A gear motor that steers one fin of an underwater vehicle must stay dry at 300 m, under 3 MPa, and this housing encloses it. From the joint face (datum), the mating flange is 90 mm across, with a 60 mm spigot 10 mm long that carries an O-ring at 5 mm; four M5 cap screws on a 79 mm circle come through from the housing's side. The motor is 42 mm in diameter and reaches 140 mm, its plug 150 mm, and the lead needs another 12 mm to bend. Spare lead, 4 mm thick, lies beside the motor at 27.5 mm from the axis. A cable penetrator with a 10 mm long M16 x 1.5 thread and a face seal enters on the axis at the far end. From 3 mm beyond the joint face on, it lies in a lane 80 mm wide between foam blocks. We need 32 a year.

Outside pressure sets the wall, and the spare lead sets the bore: 27.5 + 2 = 29.5 mm, so the spigot's 60 mm runs the full depth and one bore serves both.

With a 4 mm wall the hoop stress is 3.02 x 34 / 4 = 26 MPa, low for 6061-T6. The 68 mm outside fits the 80 mm lane and leaves 1.2 mm beside the heads of the M5 screws. The end is 10 mm thick, which matches the penetrator's thread and sees about 34 MPa, or twice that at the hole.

The floor lies 164 mm from the joint, 14 mm beyond the motor's plug. The 90 mm flange is 6 mm thick; pressure pushes the can on to its joint, so the screws carry little. The flange's last 3 mm stand in the lane, where a full round would run up to 5 mm into the block on either side. So it has two flats 76 mm apart, facing the foam and midway between screw holes, which leave 2 mm a side. They are milled in one setting with the screw holes.

It is turned in one piece from bar, outside and thread first, then the deep bore in soft jaws. That leaves one seal at the mouth and no welded end to leak.

CAD program (FreeCAD, mm):

```python
"""Motor can. Z runs along the motor toward the closed end; the joint face lies at z = 62, not at 0."""

import math

import FreeCAD as App
import Part
from FreeCAD import Vector

EDGE = 0.5  # lead-in chamfer
PORT_D = 16  # penetrators and valves
CLEARANCE = {2.5: 2.7, 3: 3.4, 4: 4.5, 5: 5.5, 6: 6.6, 8: 9, 12: 13.5, 16: 17.5}  # ISO 273


def polar(r, angle):
    return r * math.cos(math.radians(angle)), r * math.sin(math.radians(angle))


CROSS = (45, 135, 225, 315)
MOTOR_BORE = 60
FLANGE_D = 90
FLANGE_FLATS = 76  # across them; the foam's lane is 80 wide
MOTOR_FACE = 62
CAN_SCREW_R = 39.5
CAN_D, CAN_FLANGE, CAN_FLOOR, CAN_END = 68, 68, 226, 236
MOTOR_CAN = [
    (MOTOR_BORE / 2, MOTOR_FACE + 1), (MOTOR_BORE / 2 + 1, MOTOR_FACE),
    (FLANGE_D / 2 - EDGE, MOTOR_FACE), (FLANGE_D / 2, MOTOR_FACE + EDGE),
    (FLANGE_D / 2, CAN_FLANGE - EDGE), (FLANGE_D / 2 - EDGE, CAN_FLANGE),
    (CAN_D / 2, CAN_FLANGE),
    (CAN_D / 2, CAN_END - 2), (CAN_D / 2 - 2, CAN_END),
    (0, CAN_END), (0, CAN_FLOOR), (MOTOR_BORE / 2, CAN_FLOOR),
]


def turn(section):
    """Revolves a section about Z."""
    points = [Vector(0, r, z) for r, z in section]
    face = Part.Face(Part.makePolygon(points + points[:1]))
    return face.revolve(Vector(0, 0, 0), Vector(0, 0, 1), 360)


def drill(x, y, d, z0, z1):
    """A cutter for a through hole from z0 to z1. Threads are plain, at their major diameter."""
    return Part.makeCylinder(d / 2, z1 - z0 + 2, Vector(x, y, z0 - 1))


holes = [drill(*polar(CAN_SCREW_R, a), CLEARANCE[5], MOTOR_FACE, CAN_FLANGE) for a in CROSS]
holes.append(drill(0, 0, PORT_D, CAN_FLOOR, CAN_END))

piece = turn(MOTOR_CAN)
for hole in holes:
    piece = piece.cut(hole)
for side in (-1, 1):  # the flats face the foam
    y = side * (FLANGE_FLATS + FLANGE_D) / 2
    corner = Vector(-FLANGE_D / 2, y - FLANGE_D / 2, MOTOR_FACE - FLANGE_D / 2)
    piece = piece.cut(Part.makeBox(FLANGE_D, FLANGE_D, FLANGE_D, corner))

result = piece
Part.show(result)
```
